- Leads four cables up through the turning centre of a robot's base, keeps them off a spinning gear, and keeps the gear's grease away from them.
- Height 0 is the underside, at its bore, of the turntable that carries the part; the turntable's rim reaches 5 mm lower. Up is positive.
- Turntable: bore 62 mm, 0 to 18 mm. The part goes in from above and turns with it, at up to 32 rpm.
- From -91 to 0 the gear and reducer around it have a 66 mm bore; the gear turns at about 1,160 rpm.
- A fixed lip seal for a 60 mm shaft lies at -114 to -106 mm.
- The cast floor below has a 68 mm hole for the part and ends at -122 mm.
- Cables: two of 12 and two of 7 mm, in a bundle about 38 mm across. A rubber bush with 4 mm walls lines the top and must leave 44 mm open.
- 800 a year.

The seal sets the outside at 60 mm, which also leaves 3 mm to the spinning bore. The bush and its opening set the inside at 52 mm, so the wall is 4 mm.

The seat in the turntable is larger than the seal's land, at 62.06 mm. The land therefore passes through the turntable's bore without being scratched, and the last 18 mm are a press fit of 0.06 mm. A 68 mm collar, 4 mm high, stops the tube at the right depth.

The lower end is at -124 mm, 2 mm below the casting. The cables thus meet the tube's mouth, which has a 1.5 mm lead-in, and not a cast edge.

This end is also lowered into the seal against the lip. A 1 mm chamfer of 45 degrees would start at 58 mm, which is 2 mm too wide for this lip, and could fold it and let grease through. The outside therefore has a smooth taper of 20 degrees to the axis, from 56 mm at the end up to 60 mm. It is 5.5 mm long and stops 4.5 mm below the seal. It leaves an end face of 0.5 mm beside the lead-in, whose edges are rounded to 0.3 mm for the cables.

It is turned from C45 and the fitted diameters are ground, as a lip seal needs a smooth steel land. Oil protects it.

CAD program (build123d, mm):

```python
"""Guard tube."""

from build123d import *

SEALS = {1: (60, 80, 8), 2: (40, 62, 7), 3: (30, 47, 7), 5: (50, 65, 7), "bend shaft": (22, 30, 4), "twist shaft": (10, 17, 3), "cross shaft": (12, 19, 5)}


def turned(outside, inside=()):
    """Revolves a profile about Z into the part being built. Both lists are (radius, z), from the low end up."""
    inside = list(inside) or [(0, outside[0][1]), (0, outside[-1][1])]
    with BuildSketch(Plane.XZ) as half:
        Polygon(*outside, *inside[::-1], align=None)
    revolve(half.sketch, Axis.Z)


def stepped(z, *steps, lead=0.5):
    """A profile from z up through steps (diameter, top), with a lead-in at both ends; lead is negative in a bore."""
    points = []
    for d, top in steps:
        points += [(d / 2, z), (d / 2, top)]
        z = top
    (r0, z0), (r1, z1), c = points[0], points[-1], abs(lead)
    return [*([(r0 - lead, z0), (r0, z0 + c)] if r0 else points[:1]), *points[1:-1], *([(r1, z1 - c), (r1 - lead, z1)] if r1 else points[-1:])]


TABLE_T = 18
GUARD_SEAT = 62
GUARD_BORE = 52
GUARD_TIP = (56, 5.5)  # diameter of the lower end, and length of the smooth taper that opens the seal's lip
GUARD_SHAPE = ([(GUARD_TIP[0] / 2, -124), (SEALS[1][0] / 2, GUARD_TIP[1] - 124), *stepped(-124, (SEALS[1][0], 0), (GUARD_SEAT + 0.06, TABLE_T), (68, TABLE_T + 4), lead=1)[2:]],
               stepped(-124, (GUARD_BORE, TABLE_T + 4), lead=-1.5))

with BuildPart() as tube:
    turned(*GUARD_SHAPE)
    fillet(tube.edges().filter_by(GeomType.CIRCLE).group_by(Axis.Z)[0], 0.3)  # both edges of the lower end face, for the cables

result = tube.part
```
